- Turns a calf link by two cords, one per direction: 24 N m.
- Datum: knee axis; z outward from the link's inner face.
- Link: flange z = 4.5, six M3 on a 20 circle, 4 mm dowels at x = ±11.5.
- Knee bearing: inner ring 40 bore, z 6.1 to 11.1. Its fixed clamp ring reaches z = 12.6.
- Drum bearing: 13 × 5, from z = 9.1. Drum: radius 12.7, above z = 16.1.
- Magnet ring: 26 × 18 × 1.5, at z = 14.4.
- Cords: braid 2.4 × 0.75, middle at radius 30, z = 14.6, 800 N. Their eyes sit on 4 mm horns at (±5.3, -17.5) of a steel block, 19.1 wide, z 16.35 to 18.6. It slides 2.2 inward, pushed by an M3 screw along y at z = 15.8 and a 4.6 mm spring, which bear on its 5 mm rib, and backs off 4.2 outward for hooking on the eyes. Horns and rib reach down to z = 13.3.
- Fixed fence: radius 31.1. Stay below z = 19.
- 3,000 yearly, two per product.

Nearly every face here is round about the knee axis, so the part is turned from both sides in 7075; guide, channels and holes are milled after.

- The groove is flat and 2.5 mm wide, so the 2.4 mm braid lies flat. The rim's radius is 30.8, which leaves 0.3 to the fence, less than the braid's thickness.
- Two pressed dowels carry the torque: 24 / 0.023 = 1,040 N each, or 83 MPa in shear. The six screws clamp.
- Each cord leaves the groove through a channel and turns in over a 4 mm radius, so it meets no sharp edge.
- The block slides in a 19.2 mm slot. The tension screw's thread has 5.3 mm of full metal behind the groove, in a bridge that joins the guide walls only above z = 16, as the cords' channels cut it free below: with 1.3 mm radii beside the block, and 3 mm in the 0.35 mm under it. I estimate 295 MPa there at peak; it needs a load test.
- Eight 6 mm holes and a dish round the magnet save weight.

CAD program (CadQuery, mm):

```python
"""Knee pulley."""

from math import atan2, cos, degrees, radians, sin, sqrt
import cadquery as cq

FLANGE_R, FLANGE_SEAT = 10, 4.5
DOWEL, DOWEL_R, DOWEL_Z = 4, 11.5, (1.5, 9.5)  # two dowels carry the knee's torque
PLATE_SEAT = 11
KNEE_BORE = 40
KNEE_Z = (6.1, 11.1)
KNEE_SHOULDER = 21.5
LEAD_IN = 0.3
SEAT_GRIP = 0.015
PIN_GRIP = 0.02
CORD = 0.75
PULLEY_R = 30
GROOVE = 2.5
SHEAVE_WIDTH = 3.5
PULLEY_GROOVE = 14.6
HORN = 4
HORN_X = 5.3
HORN_Y = -17.5
CORNER_R = 4
TENSION_Z = 15.8
TENSION_TOP = 18.6
SPRING_OUTER = 4.6
SPRING_FITTED = 5.8
PIN_ROOM = 0.5


def polar(radius, angle):
    """A point at that angle from +Y, toward +X."""
    return radius * sin(radians(angle)), radius * cos(radians(angle))


def oblong(half, y0, y1, z0, z1, radius, root=None):
    """A block across the Y axis with rounded upright edges; root rounds those at y0."""
    return (
        cq.Workplane("XY", origin=(0, (y0 + y1) / 2, z0))
        .box(2 * half, y1 - y0, z1 - z0, centered=(True, True, False))
        .edges("|Z and <Y").fillet(root or radius)
        .edges("|Z and >Y").fillet(radius)
    )


FLANGE_SCREWS = [polar(FLANGE_R, 60 * k) for k in range(6)]
PULLEY_Z = (PULLEY_GROOVE - SHEAVE_WIDTH / 2, PULLEY_GROOVE + SHEAVE_WIDTH / 2)

KNEE_MAGNET, MAGNET_SEAT, MAGNET_TOP, STUB_Z = (18, 26), 14.4, 15.9, (9.1, 14.3)
DRUM_SEAT_R = (13 - SEAT_GRIP) / 2
PULLEY_RIM = PULLEY_R + 0.8
PULLEY_FOOT = FLANGE_SEAT + KNEE_Z[1] - PLATE_SEAT
PULLEY_HUB = [
    (KNEE_BORE / 2 - LEAD_IN, PULLEY_FOOT),
    (KNEE_BORE / 2, PULLEY_FOOT + LEAD_IN),
    (KNEE_BORE / 2, KNEE_Z[1]),
    (KNEE_SHOULDER, KNEE_Z[1]),
    (KNEE_SHOULDER, PULLEY_Z[0]),
    (PULLEY_RIM, PULLEY_Z[0]),
]
PULLEY_BORE = [
    (DRUM_SEAT_R + LEAD_IN, MAGNET_TOP),
    (DRUM_SEAT_R, MAGNET_TOP - LEAD_IN),
    (DRUM_SEAT_R, STUB_Z[0]),
    (5.25, STUB_Z[0]),
    (5.25, PULLEY_FOOT),
]
PULLEY_HOLES, PULLEY_HOLE = [polar(16, a) for a in range(15, 360, 30) if abs(a - 180) > 60], 6
PULLEY_HOLE_TOP, PULLEY_DISH, MAGNET_SPIGOT, MAGNET_ROOM = 12.2, PULLEY_R - 2, KNEE_MAGNET[0] - 0.1, KNEE_MAGNET[1] / 2 + 0.2
EYE_ROOM = HORN / 2 + CORD + 0.35
CORNER_X = HORN_X + EYE_ROOM + CORNER_R
CORNER_Y = -sqrt((PULLEY_R - CORD / 2 - CORNER_R + 0.1) ** 2 - CORNER_X ** 2)
BLOCK_HALF = 9.6
BLOCK_FACE = -1
EYE_FLOOR, CHANNEL, CHANNEL_ROOF, NUT_Y, SPRING_HALF = 13.2, 4, 16, HORN_Y + BLOCK_FACE - SPRING_FITTED, SPRING_OUTER / 2 + 0.2
GUIDE_HALF, BRIDGE_ROOT = 15, 3  # the screw's bridge bears a cord's whole pull; BRIDGE_ROOT rounds its corners below the block, and GUIDE_SLOT has 1.3 beside it
GUIDE_WALL = oblong(GUIDE_HALF, -PULLEY_RIM - 2, -9, MAGNET_SEAT, TENSION_TOP, 1)
GUIDE_SLOT = oblong(BLOCK_HALF, NUT_Y, 0, PULLEY_Z[1], TENSION_TOP, 1.3)
EYE_HALF = CORNER_X - CORNER_R
WINDOW_Y = HORN_Y + BLOCK_FACE + 0.2
EYE_POCKET = oblong(EYE_HALF, NUT_Y, -11.5, EYE_FLOOR, PULLEY_Z[1], 1.3, BRIDGE_ROOT)
EYE_WINDOW = oblong(EYE_HALF, NUT_Y, WINDOW_Y, KNEE_Z[1], PULLEY_Z[1], 1.3, BRIDGE_ROOT)
SPRING_WAY = oblong(SPRING_HALF, NUT_Y, WINDOW_Y, PULLEY_FOOT, PULLEY_Z[1], 1.3)


def cord_channel(way):
    """Under the guide's wall, and open toward the calf link: each cord turns in from the rim over a round corner."""
    turn = 90 + degrees(atan2(CORNER_X, -CORNER_Y))
    outer = CORNER_R + CHANNEL

    def spot(radius, a):
        x, y = polar(radius, -way * (90 + a * turn))
        return way * CORNER_X + x, CORNER_Y + y

    return (
        cq.Workplane("XY", origin=(0, 0, KNEE_Z[1]))
        .moveTo(*spot(outer, 0))
        .threePointArc(spot(outer, 0.5), spot(outer, 1))
        .tangentArcPoint(spot(CORNER_R, 1), relative=False)
        .threePointArc(spot(CORNER_R, 0.5), spot(CORNER_R, 0))
        .tangentArcPoint(spot(outer, 0), relative=False)
        .close()
        .extrude(CHANNEL_ROOF - KNEE_Z[1])
    )


def holes(spots, diameter, top):
    """Round holes from the pulley's foot up to top."""
    return (
        cq.Workplane("XY", origin=(0, 0, PULLEY_FOOT))
        .pushPoints(spots)
        .circle(diameter / 2)
        .extrude(top - PULLEY_FOOT)
    )


pulley = (
    cq.Workplane("XZ")
    .polyline([
        *PULLEY_HUB,
        (PULLEY_RIM, TENSION_TOP),
        (MAGNET_ROOM, TENSION_TOP),
        (MAGNET_ROOM, MAGNET_SEAT),
        (MAGNET_SPIGOT / 2, MAGNET_SEAT),
        (MAGNET_SPIGOT / 2, MAGNET_TOP),
        *PULLEY_BORE,
    ])
    .close()
    .revolve(360, (0, 0, 0), (0, 1, 0))
)

# what stays above the rim guides the tension block and carries its screw
above_rim = (
    cq.Workplane("XY", origin=(0, 0, PULLEY_Z[1]))
    .circle(PULLEY_RIM + 1)
    .extrude(TENSION_TOP - PULLEY_Z[1])
    .cut(GUIDE_WALL)
)
pulley = pulley.cut(above_rim).cut(GUIDE_SLOT)

# dished round the magnet
dish = (
    cq.Workplane("XY", origin=(0, 0, MAGNET_SEAT))
    .circle(PULLEY_DISH)
    .circle(MAGNET_ROOM - 1)
    .extrude(PULLEY_Z[1] - MAGNET_SEAT)
    .cut(GUIDE_WALL)
    .edges("|Z").edges("<Y").fillet(1.3)
)
pulley = pulley.cut(dish)

# through the window, eyes and spring go in from the calf link's side, before the knee bearing is on
pulley = pulley.cut(EYE_POCKET).cut(EYE_WINDOW).cut(SPRING_WAY)

# a flat groove for the cord
cord_groove = (
    cq.Workplane("XY", origin=(0, 0, PULLEY_GROOVE - GROOVE / 2))
    .circle(PULLEY_R + 2)
    .circle(PULLEY_R - CORD / 2)
    .extrude(GROOVE)
)
pulley = pulley.cut(cord_groove).cut(cord_channel(1)).cut(cord_channel(-1))

tension_screw = (
    cq.Workplane("XZ", origin=(0, NUT_Y + 1, TENSION_Z))
    .circle(3 / 2)
    .extrude(PULLEY_RIM + 1 + NUT_Y + 1)
)
pulley = (
    pulley.cut(tension_screw)
    .cut(holes([(DOWEL_R, 0), (-DOWEL_R, 0)], DOWEL - PIN_GRIP, DOWEL_Z[1] + PIN_ROOM))
    .cut(holes(FLANGE_SCREWS, 3, PULLEY_HOLE_TOP))
    .cut(holes(PULLEY_HOLES, PULLEY_HOLE, MAGNET_SEAT))
)

result = pulley
```
